Fingers hook under this part to lift a 3.7 kg robot. It sits on an upright M6 × 1 steel stem in the middle of the top deck; the stem ends 43 mm above the deck, and a nut round its foot reaches 6.8 mm up. A second nut, 5.2 mm high, goes on top of the part to lock it and needs full thread. Snatching the robot up puts 110 N upwards on it, perhaps all at one side, and holding the robot out level puts 140 N sideways. It is used indoors with bare hands, and one a year is made.

A round shape can be grabbed from any side, so this is a disc on a boss, turned and tapped from aluminium in one piece.

The disc is 38 mm across and the boss 13, which gives fingers a ledge 12.5 mm deep all round. With its top 37.5 mm above the deck, 33.5 mm is left beneath the disc for fingers, and the stem still passes through the whole lock nut.

The ledge is 4 mm thick. If all 110 N pulls at the rim of one half, the bending at the boss is 110 × 12.5 = 1,375 N mm over about 54 mm³, or 25 MPa, which 6061 carries easily.

The boss makes the thread 12 mm long, twice the stem's diameter. That spreads the side load over more turns than the disc alone could offer. The disc's edges have 0.8 mm chamfers for the hand.

The model, in build123d:

```python
"""Handle disc. z = 0 is the underside of its boss, 25.5 mm above the deck."""

from build123d import *

LEAD_IN = 0.4
STEM_D = 6
HANDLE_D = 38
HANDLE_T = 4
HANDLE_BOSS_D = 13
HANDLE_L = 12
UP = (Align.CENTER, Align.CENTER, Align.MIN)
DOWN = (Align.CENTER, Align.CENTER, Align.MAX)

with BuildPart() as handle:
    with Locations((0, 0, HANDLE_L)):
        Cylinder(HANDLE_D / 2, HANDLE_T, align=DOWN)
    Cylinder(HANDLE_BOSS_D / 2, HANDLE_L, align=UP)
    chamfer(handle.edges().filter_by(GeomType.CIRCLE).filter_by(lambda e: e.radius > HANDLE_BOSS_D), 2 * LEAD_IN)
    chamfer(handle.edges().group_by(Axis.Z)[0], LEAD_IN)
    Hole(STEM_D / 2)  # M6

result = handle.part
```
